- Static seal between a 16 A outlet's flange and the socket wall of an IP67 distribution board.
- Datum: outlet axis.
- Flange: its underside has a recess 72.6 mm square and 2 mm deep, with 4.8 mm corners. Four round bosses in it, 6.3 mm across, stand on a 60 mm square; the M4 flange screws pass through them. Bosses and recess rim land on the wall.
- Wall: flat moulded HDPE, with a 44 mm bore on the axis. The outlet's terminals pass through this bore in a bundle 30 mm across.
- Water may stand 0.34 m above the axis. The inside of the board reaches 75 °C; outdoor air falls to −20 °C.
- It is fitted to the outlet before the outlet goes onto the wall.
- Needed: 12,000 a year, six for each board.

Rings under the screws' heads stop water along the screws. Under the flange's edge it could still reach the wall's bore and screw holes, and one flat piece can keep it from both. It fills the recess as a 72.4 mm square and surrounds each boss through a 6.4 mm hole.

A moulded wall isn't truly flat, so the material is closed-cell EPDM foam, which follows it under light screws. At 3 mm thick it is squeezed to the recess's 2 mm, or by a third. The bosses stop the flange there, however hard the screws are turned.

The 44 mm bore matches the wall's, so no foam hangs in the way of the terminals. That leaves a band (72.4 − 44) / 2 = 14.2 mm wide at its narrowest, and 3 mm of foam between each screw hole and the outer edge. With only straight-through cuts, it is die cut from sheet.

The part in build123d (millimetres):

```python
"""Flange gasket 16A 3P."""

from dataclasses import dataclass
from math import cos, radians, sin
from build123d import *

GASKET_T = 3
SEAL_SEAT = 1.7
FLANGE_R = 6
FLANGE_RIM = 1.2
FLANGE_SWELL = 1.2
GASKET_STOP, GASKET_PLAY = {4: 6.3, 5: 9, 6: 10}, 0.1  # bosses that carry each size of screw's force through a gasket
CARRIER_SUNK = 0.5
PILOT_WELL = (7, 32)  # room for the 6 mm pilot pin of a 63 A plug (IEC 60309-2)
SHROUD_PLAY = 0.4
INSERT_PLAY = 0.8
LID_T = 2.5
HINGE_OUT = 8.5
HINGE_BACK = 22


@dataclass(frozen=True)
class Contact:
    """Sizes that go with a rated current."""
    amps: int
    pin: float
    length: float
    terminal: float
    collar: float
    bore: float
    tail: float
    screw: int
    screw_l: int
    screws_at: tuple
    section: float

    @property
    def bore_l(self):
        return self.screws_at[-1] + self.screw / 2 + 5

    def pin_d(self, earth):
        return self.pin + 2 * earth


@dataclass(frozen=True)
class Connector:
    """One size of outlet or inlet; shroud, pin circle and key to IEC 60309-2."""
    contact: Contact
    poles: int
    shroud: float
    shroud_in: float
    circle: float
    flange: tuple
    holes: tuple
    screw: int
    barrel: float
    mouth: float
    boss: float
    cutout: float
    post: float = 7
    post_at: float = 0
    turn: float = 26
    pilot_well: bool = False

    @property
    def name(self):
        return f"{self.contact.amps}A {self.poles}P"

    @property
    def angles(self):
        """Earth at six o'clock, then the phases and neutral, clockwise."""
        return [-90 - k * 360 / self.poles for k in range(self.poles)]

    @property
    def pins(self):
        return [polar(self.circle / 2, a) for a in self.angles]

    @property
    def posts(self):
        """Screws that close the connector: one between each two contacts, or one in the middle."""
        return [polar(self.post_at, a + 180) for a in self.angles] if self.post_at else [(0, 0)]

    @property
    def fixings(self):
        return [(i * self.holes[0] / 2, j * self.holes[1] / 2) for i in (-1, 1) for j in (-1, 1)]

    @property
    def hinge(self):
        return self.barrel + HINGE_OUT, self.mouth - HINGE_BACK

    @property
    def face(self):
        return self.mouth - CARRIER_SUNK

    @property
    def screw_seat(self):
        """The carrier's screws lie flush in its face, or in the floor of the pilot pin's well."""
        return self.face - PILOT_WELL[1] * self.pilot_well

    @property
    def groove(self):
        """Inner and outer radius of the groove for the plug's shroud, at its floor."""
        return self.shroud_in / 2 - INSERT_PLAY, self.shroud / 2 + SHROUD_PLAY

    @property
    def plate(self):
        """Underside and top of the shut lid's plate."""
        return self.mouth + SEAL_SEAT, self.mouth + SEAL_SEAT + LID_T


A16 = Contact(16, pin=5, length=37, terminal=8.5, collar=10, bore=3.5, tail=20, screw=4, screw_l=5, screws_at=(6,), section=2.5)
A125 = Contact(125, pin=10, length=71, terminal=18, collar=20, bore=9.5, tail=25, screw=8, screw_l=8, screws_at=(6.5, 16), section=35)
CEE16 = Connector(A16, 3, 43.5, 37.9, 17.5, flange=(75, 75), holes=(60, 60), screw=4, barrel=28.5, mouth=48, boss=43, cutout=44, post=6, post_at=12.5, turn=40)
INLET = Connector(A125, 5, 81.5, 72.5, 42.5, flange=(134, 134), holes=(104, 104), screw=6, barrel=50, mouth=35, boss=0, cutout=80, post=6.5, post_at=32)
INLET_FLANGE_R = 12
INLET_WALL = 3


def polar(r, angle):
    return r * cos(radians(angle)), r * sin(radians(angle))


def level(z):
    return Plane.XY.offset(z)


def flange_outline(c, inset, z=0):
    """The square flange; it swells round a barrel that is wider than it."""
    with BuildSketch(level(z)) as sketch:
        RectangleRounded(c.flange[0] - 2 * inset, c.flange[1] - 2 * inset, (INLET_FLANGE_R if c is INLET else FLANGE_R) - inset)
        if c.barrel + FLANGE_SWELL > c.flange[0] / 2:
            Circle(c.barrel + FLANGE_SWELL - inset)
    return sketch.sketch


c = CEE16

with BuildPart() as part:
    extrude(flange_outline(c, (INLET_WALL if c is INLET else FLANGE_RIM) + GASKET_PLAY), GASKET_T)
    Hole(c.cutout / 2)
    with Locations(*c.fixings):
        Hole((GASKET_STOP[c.screw] + GASKET_PLAY) / 2)

result = part.part
```
